- Job: carries a camera cage under a robot's tool flange.
- Datum: centre of the flange face; x down, y to the side, z along the lens.
- Flange: recess 50 mm wide and 6 mm deep, six M8 on 80 mm starting 30° from y, one 8 mm dowel at y 40.
- Side plate of the cage: its inner face lies at y −82. Three M6 screws come through it at x 8 and z −30, 12 and 54.
- Camera: its top lies at x 24.
- Load: 40 kg, centred up to 100 mm off the flange axis, all hanging from the side plate.
- The cage is often taken off and must return to the same place.
- Studio air; reflections are unwelcome.
- Needed: 20 a year.

The load hangs from one edge, so the plate works in bending: 40 × 9.81 × (0.088 + 0.1) = 74 Nm. At 16 mm thick and 120 mm wide that is 14 MPa. The thickness really comes from the edge, where the M6 threads run in with 5 mm of metal on either side.

I mill it from 6061 plate. A spigot 5 mm high enters the flange's recess with 0.04 mm of play, and the reamed dowel hole sets the angle. Both are cut in one set-up, so the cage returns to its place.

The M8 heads sink 8.5 mm into the underside, clear of the camera. No key fits into the 8 mm above it, so the camera comes out before the cage is taken off. The two free corners are rounded to 20 mm. Tumbling and black anodising take off the edges and the shine.

The part in build123d (millimetres):

```python
"""Cage top."""

import math
from collections import namedtuple
from build123d import *

PITCH = {3: 0.5, 4: 0.7, 5: 0.8, 6: 1, 8: 1.25, 10: 1.5, 12: 1.75, 16: 2, 20: 2.5, 24: 3}
CLEAR = {3: 3.4, 4: 4.5, 5: 5.5, 6: 6.6, 8: 9, 10: 11, 12: 13.5, 16: 17.5}
PLAY = 0.04  # comes off a pilot that slides into its seat
STOCK = 3  # the cut for a counterbore starts this far, and 1 mm more, above the face
AHEAD = (1, 0, 0)
LEFT = (0, 1, 0)
RIGHT = (0, -1, 0)


def facing(way, origin=(0, 0, 0), x=None):
    """The plane through origin that looks along way."""
    return Plane(origin, x or (LEFT if way[0] else AHEAD), way)


def polar(r, angle, about=(0, 0)):
    return about[0] + r * math.cos(math.radians(angle)), about[1] + r * math.sin(math.radians(angle))


def circle_of(count, d, start=0):
    return [polar(d / 2, start + 360 * k / count) for k in range(count)]


Holes = namedtuple("Holes", "on points d depth kind through sink pitch", defaults=("plain", True, None, None))


def tapped(on, points, d, depth, through=False, pitch=None, sink=None):
    return Holes(on, points, d, depth, "tapped", through, sink, pitch or PITCH[d])


def clearance(on, points, d, depth, sink=None):
    return Holes(on, points, CLEAR[d], depth, sink=sink)


def reamed(on, points, d, depth, through=True):
    return Holes(on, points, d, depth, "reamed", through)


TOOL_RECESS = (50, 6)
TOOL_BOLTS = circle_of(6, 80, 30)
TOOL_DOWEL = [(40, 0)]
CAGE_T, CAGE_H, CAGE_Y = 12, 228, -94
CAGE_TOP = (56, -56, 64)


def outline(points, on=Plane.XY):
    """A sketch from corners (x, y) or (x, y, radius)."""
    clockwise = sum((b[0] - a[0]) * (b[1] + a[1]) for a, b in zip(points, [*points[1:], points[0]])) > 0
    with BuildSketch(on) as sketch:
        Polygon(*[p[:2] for p in points[::-1 if clockwise else 1]], align=None)
        for x, y, radius in (p for p in points if len(p) > 2):
            fillet(sketch.vertices().sort_by_distance((x, y, 0))[0], radius)
    return sketch.sketch


def discs(points, d, on=Plane.XY):
    with BuildSketch(on) as sketch:
        with Locations(*points):
            Circle(d / 2)
    return sketch.sketch


def spin(profile, on=Plane.XY, mode=Mode.ADD):
    """Revolves a half section of (r, z) corners about the plane's normal."""
    revolve(outline(profile, Plane(on.origin, on.x_dir, -on.y_dir)), Axis(on.origin, on.z_dir), mode=mode)


def ring(bore, d, z0, z1):
    return [(bore / 2, z0), (d / 2, z0), (d / 2, z1), (bore / 2, z1)]


def drill(*patterns):
    """Cuts hole patterns. Threads stand at their major diameter; a blind one has three pitches of core hole under it."""
    for h in patterns:
        extrude(discs(h.points, h.d, h.on), -h.depth, mode=Mode.SUBTRACT)
        if h.kind == "tapped" and not h.through:
            extrude(discs(h.points, round(h.d - h.pitch + 0.01, 1), h.on), -h.depth - 3 * h.pitch, mode=Mode.SUBTRACT)
        if h.sink:
            extrude(discs(h.points, h.sink[0], h.on.offset(STOCK + 1)), -h.sink[1] - STOCK - 1, mode=Mode.SUBTRACT)


ALONG_X = facing(AHEAD)
TOP_T = 16
CAGE_IN = CAGE_Y + CAGE_T
TOP_UNDER = ALONG_X.offset(TOP_T)
CAGE_WALL = facing(RIGHT, (0, CAGE_Y, 0))
TOP_HOLES = [clearance(TOP_UNDER, TOOL_BOLTS, 8, TOP_T, (14, 8.5)), reamed(TOP_UNDER, TOOL_DOWEL, 8.03, TOP_T)]
CORNER_BOLTS = [[(x, z) for z in zs] for x, zs in ((TOP_T / 2, (-30, 12, 54)), (CAGE_H - CAGE_T / 2, (-12, 21, 54)))]
CORNER_THREADS = [tapped(CAGE_WALL.offset(-CAGE_T), points, 6, 17) for points in CORNER_BOLTS]


def top_plate_outline(on):
    y1, z0, z1 = CAGE_TOP
    return outline([(CAGE_IN, z0), (y1, z0, 20), (y1, z1, 20), (CAGE_IN, z1)], on)


with BuildPart() as plate:
    extrude(top_plate_outline(ALONG_X), TOP_T)
    spin(ring(0, TOOL_RECESS[0] - PLAY, -5, 0), ALONG_X)
    drill(*TOP_HOLES, CORNER_THREADS[0])

result = plate.part
```
